Along the top of a shed's rear wall, something must join the wall sheets to the gable above and keep the wall's top straight in the wind. Datum: the sheets' inner face (y = 0), the wall's top (z = 0) and mid-wall (x = 0). The sheets are screwed at z = -10, at x = ±228, ±684, ±1140, ±1292, -988, -532, -76, 380 and 836. The gable's foot is a flat flange at z = 0, reaching in to y = -26, with screws at y = -14, x = ±100, ±470, ±840 and ±1210.

Side frames leave 2820 mm between them. Wind brings 0.24 N/mm, inward or outward; the wall top is propped at its ends and at x = ±714. The yearly need is 20,000, in damp air.

The wind decides the section. Over the 1428 mm between props, 0.24 N/mm gives a bending moment of about 61 N·m. A plain 28 x 28 mm angle of 1 mm steel would reach some 290 MPa, beyond its yield of about 220. Turning down a 9 mm lip at the inner edge puts metal where it works hardest and brings the stress to about 150 MPa.

The upright leg lies behind the sheets and takes their 13 screws. The level leg carries the gable's flange, with eight screws along its middle. All go into 3.2 mm pilot holes, so the angle needs no nuts.

The angle is galvanised against the damp, punched flat and roll-formed, and cut to 2818 mm to fit between the side frames.

The model, in CadQuery:

```python
"""Rear angle."""

import cadquery as cq

FRAME_T = 1
PILOT_D = 3.2  # holes for ST4.2 tapping screws
HALF_W = 1423
BAND = 76
WALL_DEPTH = 12
COVER = 6 * BAND  # three ribs a panel
REAR_LAP = 2.5 * COVER
FRAME_X = HALF_W - WALL_DEPTH
SCREW_IN = 10  # from a panel's ends to its screws
FLANGE, LIP = 28, 9
FLANGE_SCREW = FLANGE / 2


def both(values):
    return [side * v for v in values for side in (1, -1)]


REAR_LAPS = [i * COVER - REAR_LAP for i in range(6)]
REAR_SCREWS = REAR_LAPS + [x + 2 * BAND for x in REAR_LAPS] + [-REAR_LAP - 2 * BAND]
GABLE_SCREWS = (100, 470, 840, 1210)

t, length = FRAME_T, 2 * FRAME_X - 4
line = [(0, -FLANGE), (0, 0), (-FLANGE, 0), (-FLANGE, -LIP)]
far = [(-t, -FLANGE), (-t, -t), (t - FLANGE, -t), (t - FLANGE, -LIP)]

piece = (
    cq.Workplane("YZ", origin=(-length / 2, 0, 0))
    .polyline(line + far[::-1])
    .close()
    .extrude(length)
)

# bends: inside, then outside
piece = piece.faces(">Z[-2]").edges("|X").fillet(t)
piece = piece.faces(">Z").edges("|X").fillet(2 * t)

rear_pilots = (
    cq.Workplane("XZ")
    .pushPoints([(x, -SCREW_IN) for x in REAR_SCREWS])
    .circle(PILOT_D / 2)
    .extrude(2 * t)
)
gable_pilots = (
    cq.Workplane("XY")
    .pushPoints([(x, -FLANGE_SCREW) for x in both(GABLE_SCREWS)])
    .circle(PILOT_D / 2)
    .extrude(-2 * t)
)

result = piece.cut(rear_pilots).cut(gable_pilots)
```
